- An orchard fan blows outward between two upright steel discs. This part shuts that outlet toward the ground, so that the air goes to the trees and raises no dust.
- Datum: the fan's axis.
- The discs' inner faces are 100 mm apart.
- The discs reach 365 mm to each side. From 192 mm below the axis they taper to 200 mm each side at 327 mm below.
- The air enters through a 574 mm round opening in the rear disc, which must stay clear.
- The lowest nozzles sit 299 mm to each side and 111 mm below the axis, and spray outward and 23° downward.
- Light air pressure; spray liquid and rain collect here.
- 300 a year.

The opening's lowest point is 287 mm below the axis. A flat floor with its upper face at 290 mm just clears it and wastes no height. From 150 mm each side the floor rises at 26° to 359 mm out and 189 mm below the axis, which turns the air up toward the trees. The middle of the lowest spray passes that end about 50 mm higher.

Air pressure is slight, and both long edges are welded to the discs, so 2 mm S235 is enough. Cut by laser and folded twice, one strip replaces three pieces and their joints. It is as wide as the gap, 100 mm, and so also spaces the discs for welding.

Liquid runs down both slopes to the middle, where a 12 mm hole lets it out.

The model, in build123d:

```python
"""Floor vane."""

import math
from functools import cache
from build123d import *

DISC_GAP = 100
DISC_R = 365
DISC_KNEE = -192
DRUM_R = 288
VANE_T = 2
VANE_FOOT = 150
Z = Vector(0, 0, 1)
CUT = Mode.SUBTRACT


def outline(*corners):
    """A face through corners (u, v), or (u, v, radius) where they are rounded."""
    ends = []
    for before, here, after in zip(corners[-1:] + corners, corners, corners[1:] + corners[:1]):
        p = Vector(*here[:2])
        a, b = (Vector(*before[:2]) - p).normalized(), (Vector(*after[:2]) - p).normalized()
        r, half = here[2] if len(here) > 2 else 0, math.radians(a.get_angle(b)) / 2
        ends.append((p + a * (r / math.tan(half)), p + (a + b).normalized() * (r / math.sin(half) - r), p + b * (r / math.tan(half))) if r else (p,))
    return joined(ends)


def joined(ends):
    """Points and three-point arcs, joined by lines into a face that looks up."""
    edges = []
    for here, after in zip(ends, ends[1:] + ends[:1]):
        edges += [Edge.make_three_point_arc(*here)] if len(here) == 3 else []
        edges += [Edge.make_line(here[-1], after[0])] if (after[0] - here[-1]).length > 1e-6 else []
    face = Face(Wire(edges))
    return face if face.normal_at().Z > 0 else -face


def folded(thickness, radius, *points):
    """The section of a bent sheet: points lie on one face, and the metal is to their left."""
    ways = [(Vector(*b) - Vector(*a)).normalized() for a, b in zip(points, points[1:])]
    near, far = [], []
    for p, a, b in zip(points, ways[:1] + ways, ways + ways[-1:]):
        q, turn = Vector(*p) + Z.cross(a + b) * (thickness / (1 + a.dot(b))), a.cross(b).Z
        bend = abs(turn) > 1e-6
        near.append((*p, bend * (radius + thickness * (turn > 0))))
        far.append((q.X, q.Y, bend * (radius + thickness * (turn < 0))))
    return outline(*near, *far[::-1])


def prism(face, start, end, plane=Plane.XY, mode=Mode.ADD):
    """Extrudes a sketch between two heights over a plane."""
    extrude(plane.offset(min(start, end)) * face, abs(end - start), dir=plane.z_dir, mode=mode)


def holes(points, d, start, end, plane=Plane.XY):
    """Holes between two heights over a plane."""
    with Locations(*[plane.location * Pos(*p, (start + end) / 2) for p in points]):
        Cylinder(d / 2, end - start, mode=CUT)


@cache
def make_floor_vane():
    """Shuts the outlet toward the ground, and has a drain hole. Drawn with y up, and z along the fan's axis from the front disc's inner face."""
    w, z = VANE_FOOT, -DRUM_R - 4
    with BuildPart() as piece:
        prism(folded(VANE_T, VANE_T, (6 - DISC_R, DISC_KNEE + 3), (-w, z), (w, z), (DISC_R - 6, DISC_KNEE + 3)), 0, DISC_GAP)
        holes([(0, DISC_GAP / 2)], 12, -z - VANE_T, -z, Plane.XZ)
    return piece.part


result = make_floor_vane()
```
